Where a pipe crawler's camera barrel plugs into its neck, there is 0.04 mm of play that would let the picture shake. One part must squeeze the joint tight and take scrapes from the pipe wall.

Datum: the head's axis and the front face of the neck's collar; forward is positive.
- Neck: aluminium tube, 39.96 mm outside and 34 mm inside, from 0 to 16 mm.
- Inside it: the barrel's 33.96 mm spigot. The barrel's 56 mm shoulder stands at 16 mm.
- Further forward, from 64 to 77 mm, is a dome ring of 64 mm diameter, which needs protection.
- The joint must be tightened from above with a hex key and come apart again.
- Stay within 45 mm of the axis.
- Wet grit and sewage.
- 200 a year.

Shrinking the tube's bore by 0.04 mm strains it by about 0.1%, or 75 MPa. Over a 3 mm wall and 16 mm of width that takes 75 × 3 × 16 = 3.6 kN. One M5 screw can give about 4.5 kN, so a pinch collar is enough, with little to spare; the grip is to be tested.

The body is a 68 mm square of 6061, 16 mm thick, milled and anodised. A 1.5 mm slit opens one side of the 40 mm bore. The screw crosses it 24 mm from the axis, close to the bore, with its head in an upright counterbore and over 9 mm of thread below.

The square's corners, chamfered by 8.5 mm, reach 42.5 mm from the axis. That is 10.5 mm beyond the dome ring, so they take the scrapes that come from a corner. The flat sides lie 2 mm outside the ring; those of a 60 mm square would lie 2 mm inside it, and a flat wall would scrape the ring first. But a wall that closes in by more than about 2° at the sides, or 10° at the corners, still reaches the ring first, as the ring's front edge lies 61 mm ahead of this part. A larger square can't cure that: even at the allowed 45 mm from the axis, the limit would be about 12°. So the ring needs a guard of its own before the head is used, and this is asked of the ring's designer: a 3 mm band of polyether polyurethane, bonded round it from 64 to 77 mm. At 35 mm from the axis and level with the ring's front, the band meets the wall before the ring does at any slant. The model still lacks this band. Both ends of the bore have 0.5 mm chamfers to slide over the tube. The left and right sides each have a flute 6 mm deep. The one opposite the slit leaves 9 mm of wall to bend as the screw closes the collar. A 2 mm flute would leave 13 mm, about three times as stiff, and the screw has little force to spare.

The part in FreeCAD (millimetres):

```python
"""Camera flange. A pinch collar that squeezes the neck's thin end onto the barrel's spigot, and fends the head off the pipe.

z runs forward along the head's axis, with the front face of the neck's collar at z = 40; y is up.
"""

import FreeCAD as App
import Part
from FreeCAD import Vector

PITCH = {1.6: 0.35, 2: 0.4, 2.5: 0.45, 3: 0.5, 4: 0.7, 5: 0.8}  # ISO metric coarse
CLEAR = {1.6: 1.8, 2: 2.4, 2.5: 2.9, 3: 3.4, 4: 4.5, 5: 5.5}  # ISO 273 clearance holes
LEAD_IN = 0.5
PINCH_TAP = 11
BLOCK = 68  # puts the flat sides 2 mm outside the dome ring
BLOCK_BEVEL = 8.5
NECK_D = 40
FLANGE_AT = 40
BARREL_AT = 56
JOINT_AT = (FLANGE_AT + BARREL_AT) / 2
PINCH_X, PINCH_SEAT, PINCH_BORE, SLIT_AT, SLIT_W = 24, 18, 9.5, 12, 1.5
FLUTE_R, FLUTE_DEPTH, FLUTE_AT = 10, 6, 8  # in each side of the flange; the one opposite the slit lets the collar bend
DOWN = Vector(0, -1, 0)


def pilot_depth(size, depth):
    return depth + 1.6 * PITCH[size]


def blind_thread(size, depth, at, way):
    return [
        Part.makeCylinder(size / 2, depth, at, way),
        Part.makeCylinder((size - PITCH[size]) / 2, pilot_depth(size, depth), at, way),
    ]


def block_face(z):
    a = BLOCK / 2
    b = a - BLOCK_BEVEL
    points = [(a, -b), (a, b), (b, a), (-b, a), (-a, b), (-a, -b), (-b, -a), (b, -a), (a, -b)]
    return Part.Face(Part.makePolygon([Vector(x, y, z) for x, y in points]))


thickness = BARREL_AT - FLANGE_AT
flange = block_face(FLANGE_AT).extrude(Vector(0, 0, thickness))

cuts = []
for s in (-1, 1):
    flute_at = Vector(s * (BLOCK / 2 + FLUTE_R - FLUTE_DEPTH), s * FLUTE_AT, FLANGE_AT)
    cuts.append(Part.makeCylinder(FLUTE_R, thickness, flute_at))

cuts.append(Part.makeCylinder(NECK_D / 2, thickness, Vector(0, 0, FLANGE_AT)))
for z, way in ((FLANGE_AT, 1), (BARREL_AT, -1)):
    cuts.append(Part.makeCone(NECK_D / 2 + LEAD_IN, NECK_D / 2, LEAD_IN, Vector(0, 0, z), Vector(0, 0, way)))

cuts.append(Part.makeBox(BLOCK, SLIT_W, BLOCK, Vector(0, SLIT_AT - SLIT_W / 2, JOINT_AT - BLOCK / 2)))

pinch_at = Vector(PINCH_X, BLOCK / 2, JOINT_AT)
cuts.append(Part.makeCylinder(PINCH_BORE / 2, BLOCK / 2 - PINCH_SEAT, pinch_at, DOWN))
cuts.append(Part.makeCylinder(CLEAR[5] / 2, BLOCK / 2 - SLIT_AT, pinch_at, DOWN))
cuts += blind_thread(5, PINCH_TAP, Vector(PINCH_X, SLIT_AT - SLIT_W / 2, JOINT_AT), DOWN)

for tool in cuts:
    flange = flange.cut(tool)

result = flange.removeSplitter()
Part.show(result)
```
